The float of a pool cleaner hinges on the cleaner's tube, and this part carries it.

Measure from the tube's axis. Here the tube is 29.4 mm in half width and its keel lies 31.4 mm below. A groove runs along each flank, with its floor 21 mm out. The groove's lower side falls from 4.5 mm below the axis at 23 mm out to 6.6 mm at 29 mm out. Notches of 1.4 mm radius cross the keel at three settings, 11 mm apart. The groove is clear from 12 mm before the first notch to 10 mm past the last.

The float's two arms are 69 mm apart inside and up to 8 mm thick. Each has a slot 16.8 mm long and 11.8 mm high, and the hinge line is 6 mm above the axis. The float lifts with 1.1 N, swings 132 degrees and should tilt a few degrees. Owners fit and remove it by hand, in chlorinated water and sun.

The lift is only 1.1 N, so handling decides the design. A PP moulding can flex onto the tube and back off it. It must be a UV-stabilised grade: plain PP turns brittle in the sun, and the saddle would then crack when it is flexed.

It is a saddle 19 mm long that hugs the keel, 4.5 mm thick there and about 3.8 mm at the sides. A hook on each side reaches some 2.6 mm into the groove. A 1.2 mm radius ridge drops into a keel notch and holds the setting.

The two stub shafts are 9.4 mm thick. In the float's slots that leaves 2.4 mm of play one way and 7.4 mm the other, which gives about 5 degrees of tilt along the slots, but under 2 across them. Their heads taper from 12.4 to 11.4 mm, so a slot starts on freely and then clicks over. Pockets core each shaft to a 2.6 mm web, to avoid a thick lump.

The mould opens along the tube and parts through both shafts, so neither hooks nor heads are undercuts.

The part in CadQuery (millimetres):

```python
"""Float bracket. A stiff saddle that hugs the tube's underside, with a deep hook in each rail and two headed stub shafts, over which the float's arms spring."""

import math
import cadquery as cq

DRAFT = 1
SLOPE = math.tan(math.radians(DRAFT))
COLLAR = 186
COLLAR_ROW = (31.5, 35.5, -35.5, 0.95, 0.95)
SHOULDER = 500
TUBE_ROWS = [(COLLAR, *COLLAR_ROW), (198, 31.3, 35.2, -35.3, 0.95, 0.95), (232, 30.1, 31, -32.5, 0.95, 0.95), (300, 29.8, 30.2, -32, 0.95, 0.95),
             (400, 29.2, 29.6, -31.2, 0.95, 0.95), (470, 28.7, 28.4, -30.4, 0.95, 0.95), (SHOULDER, 28.2, 27.6, -29.4, 0.95, 0.95)]
POCKET_Z, POCKET_HALF, POCKET_FLOOR, POCKET_FLARE = 1, 5.5, 23, 0.35
CLASP_W = 19
CLASP_IN = 30.2
CLASP_T = 3
PIVOT = (374, 6)
SEAT_KEY_R = 1.2
BRACKET_HOOK, BRACKET_BACK = 26.4, 4.5  # its hooks reach 2.6 into the rails
PIN_D, PIN_L, PIN_HEAD, PIN_HEAD_L = 9.4, 23, 12.4, 5
PIN_LAND, PIN_TIP = 1, 11.4  # from its land each head tapers to a tip that enters the float's slot freely
PIN_POCKET, PIN_WEB = (18, 3), 2.6  # cores out each stub shaft up to its head


def at(rows, x):
    """The row at x, on curves that pass through the given rows and never overshoot them."""
    rates = [[(v - u) / (b[0] - a[0]) for u, v in zip(a, b)] for a, b in zip(rows, rows[1:])]
    slopes = [rates[0], *([2 * p * q / (p + q) if p * q > 0 else 0 for p, q in zip(a, b)] for a, b in zip(rates, rates[1:])), rates[-1]]
    k = max(0, min(sum(row[0] <= x for row in rows) - 1, len(rows) - 2))
    step = rows[k + 1][0] - rows[k][0]
    t = (x - rows[k][0]) / step
    return [(1 + 2 * t) * (1 - t) ** 2 * a + t * (1 - t) ** 2 * step * p + t * t * (3 - 2 * t) * b + t * t * (t - 1) * step * q
            for a, b, p, q in zip(rows[k], rows[k + 1], slopes[k], slopes[k + 1])]


def conic(start, corner, end):
    """A quarter circle, stretched and skewed to fit a corner in a plane across X."""
    arc = cq.Edge.makeThreePointArc(cq.Vector(1, 0, 0), cq.Vector(math.sqrt(0.5), math.sqrt(0.5), 0), cq.Vector(0, 1, 0))
    return arc.transformGeometry(cq.Matrix([[c - e, c - s, n, s + e - c] for s, c, e, n in zip(start, corner, end, (1, 0, 0))]))


def line(start, end):
    return cq.Edge.makeLine(cq.Vector(*start), cq.Vector(*end))


def oval(x, half, top, bottom, lower, inset=0.0):
    """A section of the body, square at the top and oval below. Its keel has draft toward both sides."""
    low_y, low_z = lower * half - inset, -lower * bottom - inset
    half, top, bottom = half - inset, top - inset, bottom + inset
    edges = [line((x, -half, top), (x, half, top))]
    for side in (1, -1):
        y = side * half
        heel = (x, y - side * low_y, bottom + (half - low_y) * SLOPE)
        edges += [line((x, y, top), (x, y, bottom + low_z)),
                  conic((x, y, bottom + low_z), (x, y, bottom + half * SLOPE), heel),
                  line(heel, (x, 0, bottom))]
    return cq.Wire.assembleEdges(edges)


def loft(wires):
    return cq.Workplane(obj=cq.Solid.makeLoft(wires, True))


def catch(y):
    """The height at which a hook lies on the rail's lower flank."""
    return POCKET_Z - POCKET_HALF - (y - POCKET_FLOOR) * POCKET_FLARE + 0.05


def seat_key(x):
    """The ridge in a clip that drops into a notch of the keel"""
    return cq.Workplane("XZ").center(0, at(TUBE_ROWS, x)[3] - 0.2).circle(SEAT_KEY_R).extrude(6, both=True)


_, half, _, keel, _, roundness = at(TUBE_ROWS, PIVOT[0])
outside, top = CLASP_IN + CLASP_T, PIVOT[1] + 7
steps = [(x, abs(x) * SLOPE * 0.6) for x in (-CLASP_W / 2, 0, CLASP_W / 2)]
neck = outside + PIN_L - PIN_HEAD_L

bracket = loft([oval(x, outside, 40, keel - BRACKET_BACK, roundness, inset=d) for x, d in steps])
bracket = bracket.cut(loft([oval(x, half, 50, keel, roundness, inset=-d - 0.02) for x, d in steps]))


def hook(x, d, side):
    points = [(half + 1, catch(half + 1) + d), (BRACKET_HOOK + d, catch(BRACKET_HOOK) + d), (BRACKET_HOOK + d, -3.5 - d), (half + 1, 4 - 2 * d)]
    return cq.Wire.makePolygon([cq.Vector(x, side * y, z) for y, z in points], close=True)


for side in (1, -1):
    bracket = bracket.union(loft([hook(x, d, side) for x, d in steps]))
bracket = bracket.union(seat_key(PIVOT[0]))

ears = (
    cq.Workplane("XZ")
    .center(0, top - 0.3 - 70 / 2)
    .rect(CLASP_W + 1, 70)
    .extrude(40, both=True)
    .edges("|Y and >Z")
    .fillet(7)
)
bracket = bracket.intersect(ears)

shaft = [(outside - 1, 0), (outside - 1, PIN_D / 2 + 0.8), (outside, PIN_D / 2 + 0.8), (outside + 0.8, PIN_D / 2), (neck, PIN_D / 2), (neck, PIN_HEAD / 2),
         (neck + PIN_LAND, PIN_HEAD / 2), (outside + PIN_L - 0.3, PIN_TIP / 2), (outside + PIN_L, 0)]
for side in (1, -1):
    bracket = bracket.union(
        cq.Workplane("YZ", origin=(0, 0, PIVOT[1]))
        .polyline([(side * y, r) for y, r in shaft])
        .close()
        .revolve(360, (0, 0, 0), (1, 0, 0))
    )

pockets = (
    cq.Workplane("YZ", origin=(PIN_WEB / 2, 0, PIVOT[1]))
    .pushPoints([(way * (outside + 0.3 + PIN_POCKET[0] / 2), 0) for way in (1, -1)])
    .slot2D(*PIN_POCKET)
    .extrude(PIN_HEAD / 2, taper=-2)
)
bracket = bracket.cut(pockets).cut(pockets.mirror("YZ"))

result = bracket
```
